The upper arm of our manipulator is two flat plates of 316 stainless steel, 6 mm thick and 92 mm apart inside. On their own they rack when the arm is twisted. Design the member that ties them together.

The twist comes when the slew ram stalls with the upper arm level and the forearm straight down: about 310 N m along the upper arm.

Two hydraulic cylinders swing between the plates. The room they leave is a band 30 mm high and 110 mm long, running the full 92 mm from plate to plate. Its middle is 190 mm out from the shoulder pin and 24 mm below the line from shoulder to elbow, and it slopes 16° up toward the elbow. The arm works in sea water down to 600 m. One per arm, 12 a year.

A pair of plates resists twist only if something stops one from sliding past the other. A closed box does that better than loose tie bars, because its four walls hold their angles. I use 316 box section, 100 × 25 with 4 mm walls, set on the 16° slope. That fills most of the 110 × 30 mm band and leaves room for the moving cylinders.

It is sawn square to 92 mm, so its ends set the distance between the plates, and it is welded to both all round. Being the same steel as the plates, it welds without trouble and makes no galvanic couple.

Once welded, the box would be a sealed cell at 6 MPa. An 8 mm hole in each narrow side, at mid-length, lets it flood and drain. The twist under a stalled slew is still to be measured on the first arm.

The part in CadQuery (millimetres):

```python
"""Arm box, drawn about its own origin: the middle of the section, at the inner face of one plate.

x runs from plate to plate, y up the 16 degree slope toward the elbow, z square to the slope.
"""

import cadquery as cq

DRAIN = 8
OUTER = 92
w, h, wall = 100, 25, 4

bore = cq.Workplane("YZ").rect(w - 2 * wall, h - 2 * wall).extrude(OUTER)

result = (
    cq.Workplane("YZ")
    .rect(w, h)
    .extrude(OUTER)
    .edges("|X")
    .fillet(wall)
    .cut(bore)
    .faces(">Y")
    .workplane(origin=(OUTER / 2, w / 2, 0))
    .hole(DRAIN)
)
```
